- Upper, coloured skin of a robotic mower's cover; its colour changes by market.
- Datum: ground under the rear axle, nose toward −y, z up, in mm.
- Skirt below: a deck 3.1 under the common outer surface. Cups sunk in it, 10.4 across at their floors, take this skin's bosses. Ten 2.9 thread-forming screws come up through those floors at (±84, −433, 148), (±186, −285, 155), (±146, −160, 206), (±130, −50, 231) and (±78, 70, 233).
- Console surround in the middle: six more such screws from below, at (±121, −318, 206), (±103, −100, 229) and (±92, 22, 236).
- Two ultrasonic sensors in rubber sleeves, for holes 24 across, centred at (±155, −361, 197). They look forward, toed in 21° and leaning back 2°, and need a free view.
- The skirt's raised grip bar, 131 wide at its foot and from y 75.5 back, stands in a notch in the tail 132 wide, from y 75 back. The hand reaches under the bar from behind.
- Sun, rain, hose water, light knocks.
- 30,000 a year.

Only this piece changes colour, so it ends exactly at the seam with the skirt, where the mould also parts. Gate and parting line then lie on an edge that the skirt borders.

PP is moulded at 2.6 mm. On a deck 3.1 mm deep that leaves a 0.5 mm gap, and the outside lies flush.

Sixteen bosses, 6.4 mm across with 2.45 mm bores, hang from the inside: ten for the skirt's screws and six for the surround's. All screws come from below, so none shows.

The bonnet slopes where the sensors sit, and offers them no upright face. Each therefore gets a pod with an upright face, and a scoop beside and ahead of it clears the view. Slides form the sensor holes along the mower's length, and also three ornamental vents in each flank.

The middle is open for the surround, with 0.7 mm of play round its outline. The tail has the notch for the skirt's grip bar.

The part in CadQuery (millimetres):

```python
"""Top shell."""

import math
import cadquery as cq

HEM_Z = 45
FLARE = ((32, 1), (44, 1), (55, 1), (64, 0.92), (71, 0.55), (78, 0.12), (86, 0))  # height, share of the hem's flare
STATIONS = (
    (0, -480, 0, -467, 6, 14, 0, -300), (60, -476, 58, -464, 6, 14, 12, -299), (121, -461, 116, -451, 6, 15, 24, -295), (169, -432, 161, -424, 6, 16, 34, -288),
    (200, -388, 191, -383, 5, 18, 41, -277), (219, -331, 207, -330, 3, 20, 45, -260), (228, -268, 208, -270, 1, 22, 46, -235), (230, -205, 198, -212, 0, 24, 46, -200),
    (224, -145, 183, -153, 0, 24, 46, -160), (198, -85, 173, -93, 0, 22, 46, -115), (174, -22, 169, -32, 0, 20, 46, -70), (168, 42, 164, 28, 0, 20, 44, -35),
    (163, 107, 153, 81, 0, 20, 38, -14), (124, 130, 115, 101, 0, 20, 28, -5), (60, 130, 56, 105, 0, 20, 14, -1), (0, 129, 0, 105, 0, 20, 0, 0),
)
ROOF_FROM, ROOF_STEP = -480, 40  # a row every 40 from the nose back, a column every 40 from the middle out
ROOF = (
    (136, 135, 132, 126, 116, 104, 90),
    (164, 163, 162, 159, 146, 130, 112),
    (186, 186, 186, 190, 168, 146, 126),
    (207, 207, 208, 214, 189, 157, 134),
    (222, 222, 222, 224, 200, 165, 138),
    (230, 230, 230, 228, 207, 171, 140),
    (236, 236, 235, 233, 213, 174, 140),
    (241, 241, 240, 238, 218, 178, 140),
    (245, 245, 244, 241, 225, 184, 142),
    (248, 248, 247, 244, 235, 196, 150),
    (251, 251, 249, 247, 244, 212, 165),
    (253, 253, 251, 250, 249, 222, 178),
    (255, 254, 253, 252, 250, 225, 182),
    (256, 255, 254, 252, 248, 223, 180),
    (253, 253, 253, 251, 244, 215, 172),
    (241, 241, 240, 236, 224, 195, 155),
)
CROWN_Z, CROWN_RISE = 256, 0.09
SHELL_WALL = 2.6
SEAM = (
    (0, -445, 159), (22, -446, 158), (43, -447, 157), (58, -451, 153), (71, -458, 143), (84, -458, 131), (100, -454, 128), (120, -446, 129), (147, -432, 132),
    (170, -409, 135), (188, -382, 138), (198, -357, 141), (203, -339, 138), (207, -321, 128), (211, -303, 118), (212, -281, 117), (212, -256, 121), (210, -231, 127),
    (205, -215, 142), (196, -201, 172), (182, -180, 196), (170, -157, 213), (161, -126, 225), (155, -92, 236), (151, -56, 244), (149, -10, 248), (145, 26, 249),
    (133, 55, 249), (111, 72, 248), (75, 82, 247), (38, 86, 247), (0, 87, 247),
)
SEAM_FOCUS, SEAM_LEAN = (0, -170, 105), (0.5, 0.28, 1)  # the seam's faces point away from here
SHELL_SCREWS = ((84, -433, 148), (186, -285, 155), (146, -160, 206), (130, -50, 231), (78, 70, 233))  # x, y, the boss's foot
GRIP_W = 132
GRIP_Y = 75
VENTS = (((-317, 142), (-283, 143), (-278, 127), (-300, 129)), ((-277, 144), (-251, 148), (-251, 133), (-271, 129)), ((-244, 149), (-215, 161), (-224, 143), (-243, 135)))
POD_AT, POD_TOE, POD_LEAN = (155, -361, 197), 21, 2  # the sensor's centre, degrees toed in and leaning back
POD_FLOOR, SCOOP_X = -24, -17  # the scoop's floor and wall, from that centre
POD = ((0, -19, 20, 17), (22, -22, 20, 15), (44, -26, 15, 9), (62, -30, 6, 0), (74, -32, -6, -12))  # behind its face: inner side, outer side, top
SLEEVE_D = 24
CREASE_X, CREASE = 93, ((-352, -1.5), (-373, 2), (-394, 2.2), (-414, 1.2), (-434, -1))  # the bonnet's ridge: y, height
CONSOLE = (
    (0, -387, 0, -378, 18, 0, -313, 4, 0, -293, 213), (35, -386, 33, -377, 18, 24, -313, 4, 18, -293, 213), (68, -382, 62, -374, 17, 46, -312, 4, 35, -292, 213),
    (87, -377, 79, -369, 14, 60, -309, 4, 46, -289, 213), (95, -370, 88, -362, 11, 68, -305, 4, 52, -285, 213), (102, -357, 96, -351, 7, 76, -298, 4, 57, -280, 213),
    (108, -338, 104, -335, 4.5, 83, -287, 4, 61, -272, 214), (116, -303, 113, -302, 2.5, 90, -266, 3, 64, -256, 215), (122, -262, 119, -262, 2, 94, -240, 3, 66, -235, 217),
    (125, -222, 122, -222, 2, 96, -212, 3, 66, -210, 219), (122, -198, 119, -199, 2, 95, -192, 3, 66, -192, 221), (109, -170, 106, -171, 2, 90, -168, 2.5, 66, -168, 223),
    (97, -140, 94, -141, 2, 85, -139, 2, 66, -139, 226), (94, -99, 91, -99, 2, 82, -99, 2, 66, -99, 229), (92, -40, 89, -40, 2, 80, -40, 2, 66, -40, 234),
    (89, 2, 86, 2, 2, 77, -2, 2, 64, -8, 237), (80, 28, 78, 26, 2, 70, 19, 2, 58, 8, 238), (60, 42, 59, 39, 2, 53, 31, 2, 43, 17, 239),
    (28, 49, 28, 46, 2, 25, 37, 2, 20, 21, 239), (0, 51, 0, 48, 2, 0, 38, 2, 0, 22, 239),
)
CONSOLE_EARS = ((121, -318, 206), (103, -100, 229), (92, 22, 236))  # x, y, top
SMALL_PILOT = 2.3
SMALL_BOSS = 6.4
DRAFT = 1
SIDES = (1, -1)


def both(*places):
    """Each place on the left, and its twin on the right."""
    return [(side * p[0], *p[1:]) for p in places for side in SIDES]


def lean(height, draft=DRAFT):
    return abs(height) * math.tan(math.radians(draft))


def grown(half, by):
    """The left half of an outline, moved outward."""
    near = [cq.Vector(x, y, 0) for x, y in [(-half[1][0], half[1][1]), *half, (-half[-2][0], half[-2][1])]]
    ways = [((c - b).normalized() + (b - a).normalized()).normalized() for a, b, c in zip(near, near[1:], near[2:])]
    return [(x + by * w.y, y - by * w.x) for (x, y), w in zip(half, ways)]


def faired(values, t):
    """The value at place t (0 to the last index) on a fair curve that evenly spaced values guide."""
    k = min(max(int(t), 0), len(values) - 2)
    b, c, t = values[k], values[k + 1], t - k
    a, d = values[k - 1] if k else 2 * b - c, values[k + 2] if k + 2 < len(values) else 2 * c - b
    return ((1 - t) ** 3 * a + (4 - 6 * t * t + 3 * t ** 3) * b + (1 + 3 * t + 3 * t * t - 3 * t ** 3) * c + t ** 3 * d) / 6


def roof(x, y):
    """The height of the cover's top."""
    return faired([faired((row[1], *row), abs(x) / ROOF_STEP + 1) for row in ROOF], (y - ROOF_FROM) / ROOF_STEP)


def profile(u):
    """The skin's section at station u: hem, flare, wall, round shoulder, roof."""
    flip = lambda r: (-r[0], r[1], -r[2], r[3], r[4], r[5], -r[6], r[7])
    hx, hy, sx, sy, flare, blend, cx, cy = (faired(c, u + 1) for c in zip(flip(STATIONS[1]), *STATIONS, flip(STATIONS[-2])))
    hem, edge = cq.Vector(hx, hy, HEM_Z), cq.Vector(sx, sy, roof(sx, sy))
    out = cq.Vector(hx - cx, hy - cy, 0).normalized()
    foot = hem - out * flare
    wall = lambda z: foot + (edge - foot) * ((z - HEM_Z) / (edge.z - HEM_Z))
    low = [wall(z) + out * (flare * share) for z, share in FLARE]
    run, points = math.hypot(sx - cx, sy - cy), []
    for s in (blend / run, *(blend / run + (1 - blend / run) * k / 9 for k in range(1, 10))):
        x, y = sx + (cx - sx) * s, sy + (cy - sy) * s
        level = max(0, (s - 0.6) / 0.4) ** 3  # the crown, which the console replaces, ends in a plane
        points.append(cq.Vector(x, y, roof(x, y) * (1 - level) + (CROWN_Z + CROWN_RISE * y) * level))
    top = edge.z - blend
    a, b = wall(top), points[0]
    shoulder = [a * (1 - t) ** 2 + edge * (2 * t * (1 - t)) + b * (t * t) for t in (0, 0.25, 0.5, 0.75)]
    return low + [wall(FLARE[-1][0] + (top - FLARE[-1][0]) * t) for t in (0.25, 0.52, 0.78)] + shoulder + points


def skin(depth):
    """The cover's body without arches and pods, so far under its outside."""
    count, columns = 2 * (len(STATIONS) - 1), []
    for k in range(count + 1):
        here, before, after = (profile(k / 2 + e) for e in (0, -0.05, 0.05))
        column = []
        for i, p in enumerate(here):
            back, on = p - here[max(i - 1, 0)], here[min(i + 1, len(here) - 1)] - p
            up = back * on.Length ** 2 + on * back.Length ** 2 if back.Length and on.Length else back + on
            normal = (after[i] - before[i]).cross(up).normalized()
            normal = cq.Vector(normal.x, normal.y, 0) if i == 0 else cq.Vector(0, 0, 1) if i == len(here) - 1 else normal
            q = p - normal * depth
            column.append(cq.Vector(q.x if 0 < k < count else 0, q.y, q.z))
        columns.append(column)
    return cq.Solid.makeLoft([ring(row) for row in zip(*columns)])


def ring(half, spans=None):
    """A closed curve that is symmetric about x = 0, from its left half: nose to tail."""
    half = [cq.Vector(p) for p in half]
    spans = spans or [1] * (len(half) - 1)
    places = lambda steps: [sum(steps[:k]) for k in range(len(steps) + 1)]
    ways = [cq.Vector((half[0] - half[1]).Length / spans[0], 0, 0), cq.Vector(-(half[-1] - half[-2]).Length / spans[-1], 0, 0)]
    left = cq.Edge.makeSpline(half, tangents=ways, parameters=places(spans), scale=False)
    right = cq.Edge.makeSpline([cq.Vector(-p.x, p.y, p.z) for p in half[::-1]], tangents=ways[::-1], parameters=places(spans[::-1]), scale=False)
    return cq.Wire.assembleEdges([left, right])


def seam_cutter():
    """All that lies on this shell's side of the seam."""
    focus, points = cq.Vector(SEAM_FOCUS), [cq.Vector(p) for p in SEAM]
    spans = [(b - a).Length for a, b in zip(points, points[1:])]
    outer, inner = [], []
    for p in points:
        out = cq.Vector(*(c * k for c, k in zip((p - focus).toTuple(), SEAM_LEAN)))
        outer.append(p + out * 0.12)
        inner.append(p - out * 0.14)
    scaled = lambda half, k, z: [cq.Vector(p.x * k, focus.y + (p.y - focus.y) * k, z) for p in half]
    return cq.Solid.makeLoft([ring(r, spans) for r in (scaled(inner, 0.8, 90), inner, outer, scaled(outer, 1.15, 330))], True)


def twins(solid):
    return cq.Workplane(obj=solid).add(solid.mirror("YZ"))


POD_PLACE = cq.Location(POD_AT, (0, 0, 1), -POD_TOE)
SENSOR_PLACE = POD_PLACE * cq.Location((0, 0, 0), (1, 0, 0), 90 - POD_LEAN)


def pod(depth):
    """The left sensor pod, so far under its outside."""
    sections = []
    for y, x0, x1, top in POD:
        x0, x1, top, y = x0 + depth, x1 - depth, top - depth, y + depth * (1 if y == 0 else -1 if y == POD[-1][0] else 0)
        r = min(17, (x1 - x0) / 2 - 1) - depth / 2
        waist = (top - r - 60) / 2
        points = [(x0 - 5, -60), (x0 - 2.5, waist), (x0, top - r), (x0 + 0.3 * r, top - 0.28 * r), ((x0 + x1) / 2, top), (x1 - 0.4 * r, top - 0.28 * r), (x1 - 1, top - r), (x1 + 1.5, waist), (x1 + 4, -60)]
        points = [cq.Vector(u, y + lean(1, POD_LEAN) * v, v) for u, v in points]
        arch = cq.Edge.makeSpline(points, parameters=[0, 1.6, 3.2, 4.2, 5.2, 6.2, 7.2, 8.8, 10.4])
        sections.append(cq.Wire.assembleEdges([arch, cq.Edge.makeLine(points[-1], points[0])]))
    return cq.Solid.makeLoft(sections).moved(POD_PLACE)


def scoop(depth):
    """The notch that clears the left sensor's view."""
    x0, x1, y0, y1 = SCOOP_X - depth, 70, -90, 6 + depth
    top = cq.Plane(((x0 + x1) / 2, (y0 + y1) / 2, POD_FLOOR + 68), (1, 0, 0), (0, 0, -1))
    return cq.Workplane(top).rect(x1 - x0, y1 - y0).extrude(68 + depth, taper=2).val().moved(POD_PLACE)


def ridge():
    sections = [
        cq.Wire.makePolygon(
            [
                cq.Vector(CREASE_X - 3, y, roof(CREASE_X, y) - 6),
                cq.Vector(CREASE_X + 1.5, y, roof(CREASE_X, y) + h),
                cq.Vector(CREASE_X + 17, y, roof(CREASE_X + 17, y) - 2),
                cq.Vector(CREASE_X + 17, y, roof(CREASE_X, y) - 12),
            ],
            close=True,
        )
        for y, h in CREASE
    ]
    return cq.Solid.makeLoft(sections)


def console_spans():
    return [math.dist(a[:2], b[:2]) for a, b in zip(CONSOLE, CONSOLE[1:])]


def console_outline(by, z):
    return ring([(x, y, z) for x, y in grown([row[:2] for row in CONSOLE], by)], console_spans())


def vent_pins():
    return [cq.Workplane("YZ", origin=(190, 0, 0)).polyline(vent).close().extrude(70).edges("|X").fillet(1.5).val() for vent in VENTS]


def sensor_pin():
    """Round on the pod's face, and drawn out toward the nose."""
    circle = cq.Wire.makeCircle(SLEEVE_D / 2, cq.Vector(0, 0, -SHELL_WALL / 2), cq.Vector(0, 0, 1))
    mouth = cq.Face.makeFromWires(circle).moved(cq.Location((0, 5, 0)) * SENSOR_PLACE)
    return cq.Solid.extrudeLinear(mouth, cq.Vector(0, -200, 0))


def shell_outside():
    grip = (
        cq.Workplane(cq.Plane((0, (GRIP_Y + 130) / 2, 275), (1, 0, 0), (0, 0, -1)))
        .placeSketch(cq.Sketch().rect(GRIP_W, 130 - GRIP_Y).vertices().fillet(5))
        .extrude(50, taper=DRAFT)
    )
    console = cq.Solid.makeLoft([console_outline(0.7, 170), console_outline(0.7, 290)], True)
    return (
        cq.Workplane(obj=skin(0))
        .union(twins(ridge()))
        .cut(twins(scoop(0)))
        .union(twins(pod(0)))
        .cut(cq.Workplane(obj=console))
        .cut(grip)
    )


def shell_room():
    boss = cq.Solid.makeCone(SMALL_BOSS / 2, SMALL_BOSS / 2 + lean(45, 0.6), 45)
    pilot_r = (SMALL_PILOT + 0.15) / 2
    boss = boss.cut(cq.Solid.makeCone(pilot_r, pilot_r - lean(45, 0.55), 45))
    bosses = cq.Workplane("XY").pushPoints(both(*SHELL_SCREWS, *CONSOLE_EARS)).eachpoint(lambda place: boss.moved(place))
    return (
        cq.Workplane(obj=skin(SHELL_WALL))
        .cut(twins(scoop(SHELL_WALL)))
        .union(twins(pod(SHELL_WALL)))
        .cut(bosses)
    )


shell = shell_outside().cut(shell_room()).intersect(cq.Workplane(obj=seam_cutter()))
for pin in (*vent_pins(), sensor_pin()):
    shell = shell.cut(twins(pin))

result = shell
```
